A floating mower deck is towed and guided by a crosswise yoke, and this is the yoke's beam. It spans between two bars whose inner faces are 504 mm apart, less an 8 mm end plate and 1 mm of play at each side; at mid-length it passes between two deck lugs 33 mm apart fore and aft, which hold a 12 mm roll pin at the centre and a second 12 mm pin 45 mm to one side, both running fore and aft at the beam's mid-height. The deck must roll 5° each way about the first pin, in flanged bushes 14 mm outside with 1 mm flanges, and be stopped by the second. If the deck snags, 618 N act fore and aft at the centre, with supports 512 mm apart; 1,500 a year, in wet grass.

The length follows from the bars: 504 − 2 × (8 + 1) = 486 mm. Square tube 30 × 30 × 2 in S235 needs only a saw and a drill, and its flat walls take the bushes squarely. With their flanges it measures 32 mm, which leaves 1 mm of play between the lugs.

The 14 mm bush seats are reamed in line through both walls. The second pin moves 45 × sin 5° = 4 mm up or down, so its hole is 12 + 2 × 4 = 20 mm. The tube is then its own roll stop.

That larger hole is the weakest section. The moment there is 618 × 512 / 4 × 211 / 256 = 65,200 Nmm. The section modulus left beside the holes is 767 mm³, so the stress is 85 MPa, a little over a third of the yield stress. Powder coat keeps the wet off the outside only. Water gets in through the 20 mm holes, powder hardly reaches the inner walls, and without drains water would stand 3 mm deep between the end plates, up to the holes' lower edge. So the bottom wall has an 8 mm drain 15 mm from each end, and cavity wax is sprayed inside after coating. The drains lie midway across the wall, where a snag's bending stress is nil. The yoke would also fit upside down, so it is mounted with the drains below.

The part in CadQuery (millimetres):

```python
"""Yoke tube."""

import cadquery as cq

PIN_BUSH_SEAT = 14
CARRIER_T = 8
CARRIER_Y = 252
YOKE_SIDE = 30
ROLL_STOP_Y = 45
ROLL_STOP_D = 20
DRAIN_D, DRAIN_IN = 8, 15  # drains in the bottom wall, and how far they are from the ends


def box_tube(w, h, t, half):
    """Rectangular tube along y, w in x and h in z."""
    bore = cq.Workplane().box(w - 2 * t, 2 * half, h - 2 * t).edges("|Y").fillet(t)
    return cq.Workplane().box(w, 2 * half, h).edges("|Y").fillet(2 * t).cut(bore)


YOKE_T, YOKE_END_Y = 2, CARRIER_Y - 1 - CARRIER_T
YOKE_DRAINS = [(0, DRAIN_IN - YOKE_END_Y), (0, YOKE_END_Y - DRAIN_IN)]

pin_hole = cq.Workplane("YZ").circle(PIN_BUSH_SEAT / 2).extrude(YOKE_SIDE, both=True)
roll_stop_hole = (
    cq.Workplane("YZ")
    .center(ROLL_STOP_Y, 0)
    .circle(ROLL_STOP_D / 2)
    .extrude(YOKE_SIDE, both=True)
)
drains = (
    cq.Workplane("XY")
    .workplane(offset=-YOKE_SIDE / 2 - 1)
    .pushPoints(YOKE_DRAINS)
    .circle(DRAIN_D / 2)
    .extrude(YOKE_T + 2)  # through the bottom wall only
)

result = (
    box_tube(YOKE_SIDE, YOKE_SIDE, YOKE_T, YOKE_END_Y)
    .cut(pin_hole)
    .cut(roll_stop_hole)
    .cut(drains)
)
```
